This is the right half of the outer skin at a drone's tail: the cone, the fairing under the tailplane, and the fin it lands on. x is aft from the nose, z from the ground.

- Front joint at x 1255: 124 wide, z 211 to 335. A latch keeper, 20 long and 28 wide, sits just behind it at z 285.
- Rear: a motor bulkhead inside the skin, with its back face at x 1830, 67.4 wide, z 240.3 to 307.7. The skin's outside is 70 wide there, z 239 to 309. Its motor screws are turned from the front with a hex key.
- Top: a tailplane from x 1524 to 1793, trailing edge at z 332, sits over the fairing on a deck inside it.
- Bottom: the fin stands on a shoe whose sole ends at z 3.7, around x 1760 to 1826.
- Inside, at x 1719, z 279, a motor controller needs cooling air.

The motor pushes forward with 80 N. Landing puts 200 N up through the fin, shared with the other half and a core. Yearly need: 150.

Cone, fairing and fin all open toward the centre plane, and the deepest point is only 62 mm from it. One sheet of polycarbonate therefore forms all three over a single plug, with no joints between them. The wall is 1.2 mm.

The rest is trimming. The top of the fairing is cut to the tailplane's underside with a gap of 1.2 mm near the trailing edge, which grows to about 2.5 mm where the fairing is widest, so the tailplane rests on the structure inside and not on the skin's edge. The fin is cut off level at z 4 to stand on its shoe, with 0.3 mm for glue.

Three slanted slots, 34 x 6 mm and 14.5 mm apart, let air in ahead of the controller. An upright slot of 36 x 10 mm near the bulkhead lets it out, and is wide enough for the key to the motor's screws. The keeper's window is 29.4 mm high, 0.7 mm clear on each side.

The front edge stops 0.3 mm short of the joint plane so that the skins never hold the joint apart.

The part in build123d (millimetres):

```python
"""Right tail cone skin."""

import functools
import math
from bisect import bisect
from build123d import *

LENGTH = 1830
BOND = 0.1  # glue line under a skin
HULL = ((3, 249, 233, 8), (15, 264, 225, 19), (45, 292, 208, 40), (110, 335, 182, 73), (220, 374, 158, 106), (380, 398, 144, 125), (560, 400, 148, 125),
        (740, 387, 163, 112), (930, 366, 182, 92), (1100, 348, 199, 75), (1255, 335, 211, 62), (1450, 322, 224, 48), (1650, 313, 234, 39), (LENGTH, 309, 239, 35))
OVAL = ((0, 1), (0.68, 1), (1.26, 0.66), (1.26, -0.66), (0.68, -1), (0, -1))  # poles of half a section, in half widths and half heights
HULL_WALL = 1.2
THRUST_Z = 274
TAIL_JOINT = 1255
SEAM = 0.6
PYLON = ((1458, 308, 288, 3), (1472, 320, 280, 13), (1505, 334, 272, 23), (1570, 344, 268, 30), (1650, 346, 266, 30), (1730, 342, 268, 23), (1780, 333, 274, 11), (1792, 320, 286, 3))
FIN = ((-4, 1784, 1818, 4.5), (6, 1756, 1827, 6.5), (22, 1738, 1828, 7.5), (60, 1700, 1820, 8.5), (115, 1652, 1802, 10), (170, 1597, 1784, 12), (208, 1540, 1778, 15), (245, 1455, 1790, 19))  # z, leading edge, trailing edge, half thickness
BLADE = ((0, 0, 0), (0, 0.5, 1), (0.05, 1, 1), (0.3, 1.55, 1), (0.7, 0.7, 1), (0.98, 0.35, 1), (1, 0.33, 1.1), (1, 0, 0))  # poles of half a fin section, and each one's share of the wall
FOIL = {1: ((0, 0), (0, 0.05), (0.17, 0.112), (0.44, 0.0952), (0.66, 0.0578), (1, 0)), -1: ((0, 0), (0, -0.028), (0.07, -0.044), (0.2, -0.044), (0.32, -0.0374), (1, 0))}
SKIN = 0.8
WING_ROOT, WING_BREAK, INCIDENCE = (150, 560, 926, 292, 1), (1450, 681, 865, 322.5, 1), 2
TAIL_ROOT, TAIL_BREAK = (40, 1532, 1794, 336, 1), (430, 1682, 1828, 418, 1)
TAIL_MIDDLE = ((-40, *TAIL_ROOT[1:]), (-20, 1526, 1793, 333, 1), (0, 1524, 1792.5, 332, 1), (20, 1526, 1793, 333, 1), TAIL_ROOT)
WING, TAIL = (WING_ROOT, WING_BREAK, INCIDENCE), (TAIL_ROOT, TAIL_BREAK, 0)
SHOE = (4, 18)
LATCH_X, TAIL_LATCH_Z, LATCH = (640, 841), 285, (55, 20, 28, 7)  # case length, keeper length, width, depth
VENTS, VENT_PITCH, VENT_SIZE = (1641, 269), 14.5, (34, 6, -50)  # first centre; length, width, slant
OUTLET_X, OUTLET = 1806, (36, 10)  # lets the cooling air out, and a hexagon key in to the pusher motor's screws


def fair(rows, per):
    """Rows at `per` steps between each two given ones, on a natural spline through them."""
    steps = [math.dist(a[:4], b[:4]) ** 0.7 for a, b in zip(rows, rows[1:])]
    columns = []
    for v in zip(*rows):
        bend, carry = [0.0] * len(v), [0.0] * len(v)
        for i in range(1, len(v) - 1):
            a, b = steps[i - 1], steps[i]
            pivot = 2 * (a + b) - a * carry[i - 1]
            carry[i], bend[i] = b / pivot, (6 * ((v[i + 1] - v[i]) / b - (v[i] - v[i - 1]) / a) - a * bend[i - 1]) / pivot
        for i in range(len(v) - 2, 0, -1):
            bend[i] -= carry[i] * bend[i + 1]
        columns.append([(1 - t) * v[i] + t * v[i + 1] + h * h / 6 * (((1 - t) ** 3 - 1 + t) * bend[i] + (t ** 3 - t) * bend[i + 1]) for i, h in enumerate(steps) for t in (k / per for k in range(per))] + [v[-1]])
    return list(zip(*columns))


def between(rows, x):
    """The row at x, on a straight line between its neighbours or on from the last two."""
    i = min(max(bisect([r[0] for r in rows], x) - 1, 0), len(rows) - 2)
    t = (x - rows[i][0]) / (rows[i + 1][0] - rows[i][0])
    return tuple(a + (b - a) * t for a, b in zip(rows[i], rows[i + 1]))


@functools.cache
def lines(rows, inset=0.0):
    """Close rows (station, upper edge, lower edge, half width) of the surface that lies `inset` inside a body."""
    fine, out = fair(rows, 24), []
    for k, (x, top, bottom, half) in enumerate(fine):
        a, b = fine[max(k - 1, 0)], fine[min(k + 1, len(fine) - 1)]
        slopes = [way * (b[i] - a[i]) / (b[0] - a[0]) for i, way in ((1, 1), (2, -1), (3, 1))]
        lean = math.sin((math.atan(slopes[0]) + math.atan(slopes[1])) / 4 + math.atan(slopes[2]) / 2)
        up, down, side = (inset * min(math.hypot(1, s) - s * lean, 1.5) for s in slopes)
        out.append((x + inset * lean, top - up, bottom + down, half - side))
    return out


def bezier(poles, t):
    n = len(poles) - 1
    return tuple(sum(math.comb(n, i) * t ** i * (1 - t) ** (n - i) * p[k] for i, p in enumerate(poles)) for k in range(len(poles[0])))


def oval(row):
    """Poles of the left half of a section, from the crown to the keel."""
    x, top, bottom, half = row
    return [(x, -u * half, (top + bottom) / 2 + v * (top - bottom) / 2) for u, v in OVAL]


def stretched(poles, lo, hi):
    """The poles of the same curve, run on from lo to hi."""
    out = []
    for k in range(len(poles)):
        points = [Vector(p) for p in poles]
        for t in [hi] * k + [lo] * (len(poles) - 1 - k):
            points = [a + (b - a) * t for a, b in zip(points, points[1:])]
        out.append(points[0])
    return out


def half_loft(sections, past):
    """A solid through half sections. It ends flat on the centre plane, or, as a room to hollow another with, runs on past it."""
    sections = [stretched(s, -0.03, 1.03) if past else s for s in sections]
    solid = Solid.make_loft([Wire([Edge.make_bezier(*s), Edge.make_line(s[-1], s[0])]) for s in sections])
    if past:
        return solid
    middle = solid.faces().sort_by(Axis.Y)[-1]
    return Solid(Shell([f for f in solid.faces() if not f.is_same(middle)] + [Face(middle.outer_wire())])).fix()


@functools.cache
def half_body(rows, inset=0.0, past=False, start=None, end=None):
    """The left half of a streamlined body, whole or from start to end."""
    fine = lines(rows, inset)
    picked = [r for r in fine[::8] if (start is None or r[0] > start + 3) and (end is None or r[0] < end - 8)]
    return half_loft([oval(r) for r in sorted(picked + [between(fine, x) for x in (start, end) if x is not None])], past)


def on_body(rows, x, inset=0.0, z=None, y=None, up=1):
    """The point of a body's left side at x and a height z, or at x and a distance y from the middle, above or below."""
    poles = oval(between(lines(rows, inset), x))
    lo, hi = (0.0, 1.0) if y is None else (0.5 - 0.5 * up, 0.5)
    for _ in range(40):
        p = bezier(poles, t := (lo + hi) / 2)
        lo, hi = (t, hi) if (p[2] > z if y is None else -p[1] < y) else (lo, t)
    return Vector(p)


def hull_seat(x, **where):
    """A plane that lies on the fuselage's skin, z outward and x aft."""
    p = on_body(HULL, x, **where)
    aft = on_body(HULL, x + 1, **where) - on_body(HULL, x - 1, **where)
    if where.get("y") == 0:
        across = Vector(0, 1, 0)
    else:
        key = "z" if "z" in where else "y"
        across = on_body(HULL, x, **{**where, key: where[key] + 0.5}) - on_body(HULL, x, **{**where, key: where[key] - 0.5})
    normal = aft.cross(across).normalized()
    middle = sum(between(lines(HULL), x)[1:3]) / 2
    return Plane(p, aft, normal if normal.dot(p - (x, 0, middle)) > 0 else -normal)


FIN_ROWS = tuple((z, rear, front, half) for z, front, rear, half in FIN)


def blade(z, rear, front, half, inset):
    """Poles of the left half of a fin section."""
    return [(front + u * (rear - front), inset * share - v * half, z) for u, v, share in BLADE]


def fin_body(inset=0.0, past=False):
    rows = zip(lines(FIN_ROWS, inset)[::8], lines(FIN_ROWS)[::8])
    return half_loft([blade(z if k else outer[0] + inset, rear, front, outer[3], inset) for k, ((z, rear, front, _), outer) in enumerate(rows)], past)


def foil(station, incidence, up, out=0.0, steep=1.0, swept=1.0):
    """Poles of one side of an aerofoil on the left, nose first, `out` above the inside of the skin. A skin that rises or sweeps is thicker in this section."""
    y, nose, trail, z, share = station
    chord, rise = trail - nose - SKIN * swept, math.tan(math.radians(incidence))
    moves = ((1, 0), (1, 0.8), (0.2, 1.05), (0, 1), (0, 1), (0, 1))
    points = [(nose + SKIN * swept + u * chord - out * a * swept, v * chord * share + up * out * b * steep) for (u, v), (a, b) in zip(FOIL[up], moves)]
    return [Vector(x, -y, z + h + (trail - x) * rise) for x, h in points]


def station_at(panel, y):
    return between(TAIL_MIDDLE if panel is TAIL and abs(y) < TAIL_ROOT[0] else panel[:2], abs(y))


def skin_z(panel, x, y, up, out=0.0):
    """Height of the inside of a skin, or of a surface `out` beyond it, at x and y."""
    poles = [tuple(p) for p in foil(station_at(panel, y), panel[2], up, out)]
    return between([bezier(poles[:5], k / 60)[::2] for k in range(61)] + [poles[5][::2]], x)[1]


def side_prism(sketch, near=-200, far=200):
    """An outline drawn in x and z, run across the aircraft."""
    return Compound([Solid.extrude(Plane.XZ.offset(-near) * face, (0, far - near, 0)) for face in sketch.faces()])


def rounded(corners, radius):
    """A polygon with rounded corners."""
    face = Face(Wire.make_polygon(corners))
    face = face if face.normal_at().Z > 0 else Face(Wire.make_polygon(corners[::-1]))
    return face.fillet_2d(radius, face.vertices()) if radius else face


def level(z):
    return Plane.XY.offset(z)


def latch_planes():
    """On the joint line of each left latch: x toward its case, z out of the skin."""
    planes, root = [], WING_ROOT[0]
    for x in LATCH_X:
        at = lambda dx, dy: Vector(x + dx, -root - dy, skin_z(WING, x + dx, root + dy, 1, SKIN))
        planes.append(Plane(at(0, 0), (0, -1, at(0, 1).Z - at(0, 0).Z), Vector(0, -1, at(0, 1).Z - at(0, 0).Z).cross(at(1, 0) - at(-1, 0))))
    seat = hull_seat(TAIL_JOINT, z=TAIL_LATCH_Z)
    return planes + [Plane(seat.origin, -seat.x_dir, seat.z_dir)]


PARTING = Plane.XZ.offset(0.9 * BOND)  # leaves the glue line between two halves


def side_view(plane, points):
    """Points of a plane, seen from the side."""
    return [(p.X, p.Z) for p in map(plane.from_local_coords, points)]


def tail_latch_window(start, end):
    half = LATCH[2] / 2 + 0.7
    return rounded(side_view(latch_planes()[2], [(x, y, -1.6) for x, y in ((start, -half), (end, -half), (end, half), (start, half))]), 2.6)


def saddle_window(panel, y_at, start, end, gap):
    """From the side: what a wing or the tail takes out of the fairing that it sits on."""
    stations = [start + (end - start) * (k / 14) ** 1.6 for k in range(15)]
    under = [(x, skin_z(panel, max(x, station_at(panel, y_at(x))[1] + 1), y_at(x), -1, SKIN) - gap) for x in stations]
    corners = [under[-1], (end, 400), (start - 3.5, 400), (start - 3.5, under[0][1] + 3.5)]
    return Face(Wire([Edge.make_spline(under), *(Edge.make_line(a, b) for a, b in zip(corners, corners[1:])), Edge.make_tangent_arc(corners[-1], (0, -1), under[0])]))


def pylon_window():
    return saddle_window(TAIL, lambda x: 0.5 * max(between(lines(PYLON), x)[3] - 6, 0), TAIL_MIDDLE[2][1] + 2.5, PYLON[-1][0] + 10, 1.2)


def vent_slots():
    return [Pos(VENTS[0] + k * VENT_PITCH, VENTS[1]) * Rot(0, 0, VENT_SIZE[2]) * SlotOverall(*VENT_SIZE[:2], mode=Mode.PRIVATE).face() for k in range(3)]


def outlet_slot():
    return Pos(OUTLET_X, THRUST_Z) * SlotOverall(*OUTLET, rotation=90, mode=Mode.PRIVATE).face()


def cone_rooms(past=True):
    return [half_body(HULL, HULL_WALL, past, TAIL_JOINT - 1, LENGTH + 1), half_body(PYLON, HULL_WALL, past), fin_body(HULL_WALL, past)]


@functools.cache
def make_left_tail_cone_skin():
    vents = [*vent_slots(), outlet_slot()]
    with BuildPart() as skin:
        add(half_body(HULL, start=TAIL_JOINT + SEAM / 2))
        add(half_body(PYLON))
        add(fin_body())
        for room in cone_rooms():
            add(room, mode=Mode.SUBTRACT)
        add([side_prism(face) for face in (pylon_window(), tail_latch_window(-LATCH[1] - 0.5, 8), *vents)], mode=Mode.SUBTRACT)
        split(bisect_by=PARTING)
        split(bisect_by=level(SHOE[0]))
    return skin.part


left = make_left_tail_cone_skin()

with BuildPart() as right:
    add(left)
    mirror(about=Plane.XZ, mode=Mode.REPLACE)

result = right.part
```
